The right-hand wheel module of a wall crawler, as seen from its front, tilts about a hinge to suit the wall, and is then clamped to the chassis. This part belongs to the module and takes the clamp screw.

Datum: the rear axle's centre on the side plate's inner face.
- Side plate: 6 mm thick. A boss 47.96 mm in diameter stands 6 proud round the datum. Four countersunk M5 holes lie on a 59 mm circle, at 45 degrees.
- Hinge axis: along the direction of travel, 41 mm outboard and 69 above.
- Chassis tab: its rear face is 63.3 mm behind the datum. It holds an M6 nut, 30 inboard and 17 above when the module is level.
- Tilt: 10 degrees each way, clamped anywhere between.
- Clamped moment about the hinge: 43 N m.
- Wash water. 100 a year.

The screw sits 88 mm from the hinge, so 43 N m becomes 490 N there. The part has to carry that round a corner, from a face across the crawler to one along it. I mill it from one block of 6061-T6; a bolted corner could slip.

A ring 70 in diameter and 8 thick fits over the boss, which locates it, and four M5 threads hold it. An arm leads back to a clamping plate 6 thick that lies flat on the tab.

The slot is 6.6 wide, curved about the hinge, and runs 10.5 degrees each way, so the screw never acts as the end stop. At least 4.9 mm of metal stays round it.

The arm is narrowest just before it meets the plate, 18.4 x 8 between the radii. With the screw at the slot's far end it is twisted there by 9.0 N m, about 30 MPa. Both corners there have 6.5 mm radii.

The model, in FreeCAD:

```python
"""Quadrant right."""

import math
import FreeCAD as App
import Part
from FreeCAD import Vector

RIGHT, LEFT, REAR = Vector(1, 0, 0), Vector(-1, 0, 0), Vector(0, 1, 0)
CLEAR = {2: 2.4, 3: 3.4, 4: 4.5, 5: 5.5, 6: 6.6, 8: 9}
LEAD_IN = 0.5
CHAIN_PITCH = 12.7
CHAIN_SPAN = 13.5
WHEEL_D = 110
AXLE_Z = WHEEL_D / 2
AXLE_Y = CHAIN_SPAN * CHAIN_PITCH / 2
PLATE_T = 6
INNER_X = 122
BOSS_D = 48
HINGE_X = 157
HINGE_Z = 124
HINGE_SWING = 10
LOCK_AT, LOCK_FOOT, LOCK_T, LOCK_X, LOCK_Z, LOCK_ARM = (86, 72), 8, 6, 68, (48, 94), 62  # a screw clamps each module's quadrant to the chassis
QUADRANT_D, QUADRANT_PCD = 70, 59
SHEET = 3
CHASSIS_L = 286


def drill(part, mouths, way, d, depth, lead_in=0):
    for mouth in mouths:
        part = part.cut(Part.makeCylinder(d / 2, depth, mouth, way))
        if lead_in:
            part = part.cut(Part.makeCone(d / 2 + lead_in, d / 2, lead_in, mouth, way))
    return part


def spun(point, angle):
    x, y = point
    a = math.radians(angle)
    return x * math.cos(a) - y * math.sin(a), x * math.sin(a) + y * math.cos(a)


def pitch_circle(d, count, first=0):
    return [spun((d / 2, 0), first + 360 * k / count) for k in range(count)]


QUADRANT_SCREWS = pitch_circle(QUADRANT_PCD, 4, 45)
TAB_Y = CHASSIS_L / 2 + 2 * SHEET  # the rear face of the chassis's tabs


def make_lock_slot():
    """A round-ended slot, curved about the hinge."""
    dx, dz = LOCK_AT[0] - HINGE_X, LOCK_AT[1] - HINGE_Z
    radius = math.hypot(dx, dz)
    middle = math.degrees(math.atan2(dz, dx))
    swing = HINGE_SWING + 0.5
    r = CLEAR[6] / 2

    def point(outward, along, turn):
        x, z = spun((radius + outward, along), middle + turn)
        return Vector(HINGE_X + x, TAB_Y, HINGE_Z + z)

    arcs = [
        Part.Arc(point(-r, 0, -swing), point(-r, 0, 0), point(-r, 0, swing)),
        Part.Arc(point(-r, 0, swing), point(0, r, swing), point(r, 0, swing)),
        Part.Arc(point(r, 0, swing), point(r, 0, 0), point(r, 0, -swing)),
        Part.Arc(point(r, 0, -swing), point(0, -r, -swing), point(-r, 0, -swing)),
    ]
    return Part.Face(Part.Wire([arc.toShape() for arc in arcs])).extrude(REAR * LOCK_T)


def make_quadrant_right():
    """Its ring sits on the side plate's boss; its slot is curved about the hinge.

    Drawn in the crawler's place: x from its middle to the right as seen from the front, y to the rear from midway between the axles, z up from the wall.
    The brief's datum lies at (116, 85.725, 55).
    """
    face = INNER_X - PLATE_T
    foot = face - LOCK_FOOT
    ring = Part.makeCylinder(QUADRANT_D / 2, LOCK_FOOT, Vector(foot, AXLE_Y, AXLE_Z), RIGHT)

    upper, lower = ((AXLE_Y + y, AXLE_Z + z) for y, z in (spun((QUADRANT_D / 2, 0), a) for a in (68, -58)))
    rounded = [(TAB_Y - 4, LOCK_Z[0]), (TAB_Y, LOCK_ARM)]
    corners = [upper, lower, rounded[0], (TAB_Y + LOCK_T, LOCK_Z[0]), (TAB_Y + LOCK_T, LOCK_Z[1]), (TAB_Y, LOCK_Z[1]), rounded[1]]
    points = [Vector(foot, y, z) for y, z in corners]
    arm = Part.Face(Part.makePolygon(points + points[:1])).extrude(RIGHT * LOCK_FOOT)
    middles = [Vector(foot + LOCK_FOOT / 2, y, z) for y, z in rounded]
    arm = arm.makeFillet(6.5, [e for e in arm.Edges if any(e.CenterOfMass.distanceToPoint(m) < 0.01 for m in middles)])

    tab = Part.makeBox(face - LOCK_X, LOCK_T, LOCK_Z[1] - LOCK_Z[0], Vector(LOCK_X, TAB_Y, LOCK_Z[0]))
    quadrant = ring.fuse(arm).removeSplitter().fuse(tab).removeSplitter()

    quadrant = drill(quadrant, [Vector(face, AXLE_Y, AXLE_Z)], LEFT, BOSS_D, LOCK_FOOT, LEAD_IN)
    quadrant = drill(quadrant, [Vector(face, AXLE_Y + y, AXLE_Z + z) for y, z in QUADRANT_SCREWS], LEFT, 5, LOCK_FOOT)
    return quadrant.cut(make_lock_slot()).removeSplitter()


result = make_quadrant_right()
Part.show(result)
```
